Grippers bolt to the end of a robot's vertical shaft through this part, needed 600 times a year, which must present an ISO 9409-1-31.5-4-M5 face: 40 h8 outside, a 20 H7 recess, four M5 on 31.5 mm and a 5 mm pin hole. Above it the hub of the hollow shaft, whose 12 mm bore runs on through this part, ends in a 30 mm spigot with eight M2.5 threads on 24 mm, the first at 22.5°, and a 3 mm dowel that stands out 4 mm, 12 mm from the axis and opposite the pin hole; a ball bearing's inner ring starts 3 mm up that spigot and needs holding, while a fixed ring of 44 mm bore surrounds the joint. It carries 100 N and 12 N m of roll, and about 16 kN downward if a 10 kg load is caught after a fall, in workshop air with dust and cleaning.

The standard fixes the lower face; the joint to the hub is mine. I turn the flange from stainless 303, since it stands bare in the workshop.

It is 14 mm thick at 39.98 mm diameter, which clears the fixed ring by 2 mm. A 34 x 3 mm neck rises round the hub's spigot and keeps the bearing's inner ring from sliding off, without reaching the outer one. It doesn't surely clamp the ring: the flange seats on the spigot's end, and a ring may be 0.12 mm narrower than its nominal width, which leaves that much play. The ring must therefore be set on the spigot with retaining compound.

Eight M2.5 screws enter from the tool side in 7 mm deep counterbores. These cut 0.5 mm into the recess, so it is bored to size after them and centres on eight lands. A caught fall puts 16,000 / (8 x 3.4) = 590 MPa on the screws, so they must be class 10.9 or better.

The 30.03 mm pilot centres the flange. The dowel therefore enters a 3.02 x 4 mm radial slot and only sets the angle.

The model, in FreeCAD:

```python
"""Tool flange."""

import math
import FreeCAD as App
import Part
from FreeCAD import Vector

LEAD_IN = 0.5
PITCH = {2.5: 0.45, 3: 0.5, 4: 0.7, 5: 0.8, 6: 1, 8: 1.25, 10: 1.5}
CLEAR = {2.5: 2.9, 3: 3.4, 4: 4.5, 5: 5.5, 6: 6.6, 8: 9, 10: 11}
HEAD = {2.5: 4.5, 3: 5.5, 4: 7, 5: 8.5, 6: 10, 8: 13, 10: 16}
DRILL_POINT, DRILL_PAST = 140, 2.5      # degrees; pitches drilled beyond a blind thread
SLIP = 0.03


def ring(diameter, count, first=0, centre=(0, 0)):
    """Evenly spaced places on a bolt circle."""
    turns = [math.radians(first + 360 * k / count) for k in range(count)]
    return [(centre[0] + diameter / 2 * math.cos(t), centre[1] + diameter / 2 * math.sin(t)) for t in turns]


DOWEL_D = 5
DOWEL_DEPTH = 6
SHAFT_BORE = 12
TOOL_D, TOOL_H, TOOL_RECESS, TOOL_SCREWS, TOOL_TAP, TOOL_PIN = 40, 14, (20, 4), ring(31.5, 4, 45), 10, (0, -15.75)
TOOL_NECK_D, TOOL_NECK_H, HUB_SCREWS, HUB_CBORE = 34, 3, ring(24, 8, 22.5), 7   # the counterbores scallop the recess, which centres on its eight lands
SWIVEL_BEARING = (30, 42, 7)                          # 6806
HUB_PILOT = 3
HUB_DOWEL, HUB_DOWEL_D, HUB_DOWEL_DEPTH = (0, 12), 3, 4   # clocks the tool flange
TOOL_SLOT, TOOL_SLOT_DEPTH = (HUB_DOWEL_D + 0.02, 4), HUB_DOWEL_DEPTH + 0.5   # width and length: it takes that dowel and points at the axis, as the pilot centres the flange
FLIP = App.Rotation(Vector(1, 0, 0), 180)


def on(places, hole):
    """Copies of a hole at places on the face that looks down."""
    return [hole.transformed(App.Placement(Vector(x, y, 0), FLIP).toMatrix()) for x, y in places]


def spun(points):
    """A body of revolution from its half section (radius, z)."""
    outline = [Vector(r, 0, z) for r, z in points]
    face = Part.Face(Part.makePolygon(outline + outline[:1]))
    return face.revolve(Vector(0, 0, 0), Vector(0, 0, 1), 360)


def steps(z, *lands, inside=False, edge=LEAD_IN):
    """A turned outline from z upward through lands (diameter, length), with a chamfer on each edge that stands out."""
    points, out = [], -1 if inside else 1
    for k, (d, length) in enumerate(lands):
        r, c = d / 2, min(edge, length / 4)
        starts = k == 0 or out * (d - lands[k - 1][0]) > 3 * c
        ends = k == len(lands) - 1 or out * (d - lands[k + 1][0]) > 3 * c
        points += [(r - out * c, z), (r, z + c)] if starts else [(r, z)]
        z += length
        points += [(r, z - c), (r - out * c, z)] if ends else [(r, z)]
    return points


def point_of(d):
    return d / 2 / math.tan(math.radians(DRILL_POINT / 2))


def tap(d, depth):
    """A blind tapped hole."""
    core, drilled = (d - PITCH[d]) / 2, depth + DRILL_PAST * PITCH[d]
    return spun([(0, 0), (d / 2, 0), (d / 2, -depth), (core, -depth), (core, -drilled), (0, -drilled - point_of(2 * core))])


def ream(d, depth):
    """A blind reamed hole."""
    pilot = round(d - 0.2, 1) / 2
    return spun([(0, 0), (d / 2, 0), (d / 2, -depth), (pilot, -depth), (pilot, -depth - 1), (0, -depth - 1 - point_of(2 * pilot))])


def counterbore(r, head_r, head_depth, depth):
    """A clearance hole with a counterbore."""
    return spun([(0, 0), (head_r, 0), (head_r, -head_depth), (r, -head_depth), (r, -depth), (0, -depth)])


def slot(centre, z, width, length):
    """A face with round ends, long in y."""
    x, y = centre
    r, s = width / 2, (length - width) / 2
    a, b = Vector(x + r, y - s, z), Vector(x + r, y + s, z)
    c, d = Vector(x - r, y + s, z), Vector(x - r, y - s, z)
    return Part.Face(Part.Wire([
        Part.LineSegment(a, b).toShape(),
        Part.Arc(b, Vector(x, y + s + r, z), c).toShape(),
        Part.LineSegment(c, d).toShape(),
        Part.Arc(d, Vector(x, y - s - r, z), a).toShape(),
    ]))


TOOL_FLANGE_H = TOOL_H + TOOL_NECK_H
TOOL_OUTER = steps(0, (TOOL_D - 0.02, TOOL_H), (TOOL_NECK_D, TOOL_NECK_H))


def tool_bore(recess_d):
    return steps(0, (recess_d, TOOL_RECESS[1]), (SHAFT_BORE, TOOL_FLANGE_H - TOOL_RECESS[1] - HUB_PILOT), (SWIVEL_BEARING[0] + SLIP, HUB_PILOT), inside=True, edge=0.3)


part = spun(TOOL_OUTER + tool_bore(TOOL_RECESS[0])[::-1])
holes = on(TOOL_SCREWS, tap(5, TOOL_TAP))
holes += on([TOOL_PIN], ream(DOWEL_D, DOWEL_DEPTH))
holes += on(HUB_SCREWS, counterbore(CLEAR[2.5] / 2, HEAD[2.5] / 2 + 0.25, HUB_CBORE, TOOL_FLANGE_H))
holes.append(slot(HUB_DOWEL, TOOL_FLANGE_H - HUB_PILOT, *TOOL_SLOT).extrude(Vector(0, 0, -TOOL_SLOT_DEPTH)))
for hole in holes:
    part = part.cut(hole)

result = part.removeSplitter()
Part.show(result)
```
